The round display of a water purifier stands proud of the unit's flat front cover. This ring frames it and carries the display disc at its edge.

Datum: the cover's outer face, z = 0, on the display's axis.
- Disc: 111.2 mm across, 2.5 mm thick, its back at z = 10. Screws behind the cover pull it towards the cover.
- Film on the disc: 112 mm across, 0.5 mm thick; its face at z = 13 should lie flush with the ring.
- The disc's four bosses pass inside the ring, within 53 mm of the axis. They are 12.5 mm long and go through the 2.5 mm cover to end flush with its inner face, where the screws pull the display board against them.
- The cover is flat to within 0.1 mm over a 134 mm circle.
- Indoor cupboard, wiped with a damp cloth. No visible fixings.
- 20,000 a year.

The disc is already pulled towards the cover, so the ring needs no fixing of its own: it is trapped between them. To clamp it surely, the disc's bosses have to stop short of the board. Ring and cover stack up to 10 + 2.5 = 12.5 mm, so bosses of 12.5 mm may meet the board first. An error of 0.1 mm on each of the three, and 0.1 mm more from the cover's flatness, could leave the ring 0.4 mm loose. The disc's designer is therefore asked to cut the bosses by 0.5 mm, to 12 mm. At least 0.1 mm then stays free at their ends, and the board bears on the cover round their holes, so the screws clamp the ring. A ledge at z = 10, open to 109 mm, reaches about 1.1 mm under the disc's edge. Above it the bore is 112.3 mm, opening to 112.5, so the 112 mm film drops in and ends flush at 13 mm.

ABS, injection moulded, suits a white part that is seen and wiped. The bore widens both ways from the ledge, so two mould halves draw it straight, with no slide.

Outside, a 115 mm collar runs down in a hollow curve to a foot 130 mm across. The foot spreads the clamping force on the cover and stays inside the flat circle. Its edge is 0.8 mm high, which leaves little step to catch dirt.

The model, in CadQuery:

```python
"""Bezel."""

import cadquery as cq

WALL = 2.5
DISPLAY_D = 115
RING_D = 130
PROUD = 13
LABEL_D = 112
FILM = 0.5

r, flare, ledge = DISPLAY_D / 2, (RING_D - DISPLAY_D) / 2, PROUD - FILM - WALL
bezel = (
    cq.Workplane("XZ")
    .polyline([
        (r + 0.1, flare), (r, PROUD), (LABEL_D / 2 + 0.25, PROUD), (LABEL_D / 2 + 0.15, ledge), (r - 3, ledge), (r - 2.9, flare),
        (r - 1, 2), (r + 1, 0), (RING_D / 2, 0), (RING_D / 2, 0.8),
    ])
    .radiusArc((r + 0.1, flare), flare + 0.5)
    .close()
    .revolve(360, (0, 0, 0), (0, 1, 0))
)

result = bezel
```
